A curved polycarbonate door turns about an upright axis and hangs from above, so its lower edge is free; a hand may pull that edge outward with 50 N. Design the guard, 3,000 a year, that catches it along 110 degrees of its path without touching it in normal running. Heights count from the flat steel plate below: the door's edge is at 4.6 mm, with an outside radius of 190.5. The plate has three M3 threads at a radius of 198 mm, one in the middle of the arc and one 50 degrees to either side. Outside the arc, 18 degrees from its middle, a flat steel rail leaves room up to 201.7 mm from the axis.

I want the door to run free and to slide quietly when it is pulled, so the track is an arc of acetal with its inner face at 192 mm: 1.5 mm outside the door. Its wall is 9 mm high and overlaps the door's edge by 4.4 mm.

The section is an L. The foot, 2.5 mm thick, runs outward to 201.4 mm and takes the three screws, where the door never comes. The wall is 2.7 mm thick at the foot and 2.4 at its top, which is also its draft. If 20 mm of its length take the 50 N at the very top, bending is 50 × 6.5 / 25 = 13 MPa, low for acetal. A plain L without undercuts comes out of a simple two-part mould.

CAD program (build123d, mm):

```python
"""Door track."""

import math
from build123d import *

LUG = 2.5
DOOR_R = 190.5
DOOR_PLAY = 1.5  # the door hangs free inside the track, which only catches it when it is pulled outward
TRACK_R = DOOR_R + DOOR_PLAY
TRACK_ARC = 110


def polar(radius, azimuth):
    return radius * math.sin(math.radians(azimuth)), -radius * math.cos(math.radians(azimuth))


CLEAR = {3: 3.4, 4: 4.5, 5: 5.5, 6: 6.6}  # ISO 273 medium
TRACK_SCREW_R, TRACK_SCREW_TURNS = TRACK_R + 6, (-50, 0, 50)


def holes(*groups):
    """A sketch of round holes, from groups of (diameter, places). A tapped hole has its thread's diameter."""
    with BuildSketch() as sketch:
        for diameter, places in groups:
            with Locations(*places):
                Circle(diameter / 2)
    return sketch.sketch


with BuildPart() as track:
    with BuildSketch(Plane.XZ.rotated((0, 0, -TRACK_ARC / 2))):
        Polygon((TRACK_R, 0), (TRACK_R + 9.4, 0), (TRACK_R + 9.4, LUG), (TRACK_R + 2.8, LUG), (TRACK_R + 2.6, 9), (TRACK_R + 0.2, 9), align=None)
    revolve(axis=Axis.Z, revolution_arc=TRACK_ARC)
    extrude(holes((CLEAR[3], [polar(TRACK_SCREW_R, 90 + a) for a in TRACK_SCREW_TURNS])), amount=LUG, mode=Mode.SUBTRACT)

result = track.part
```
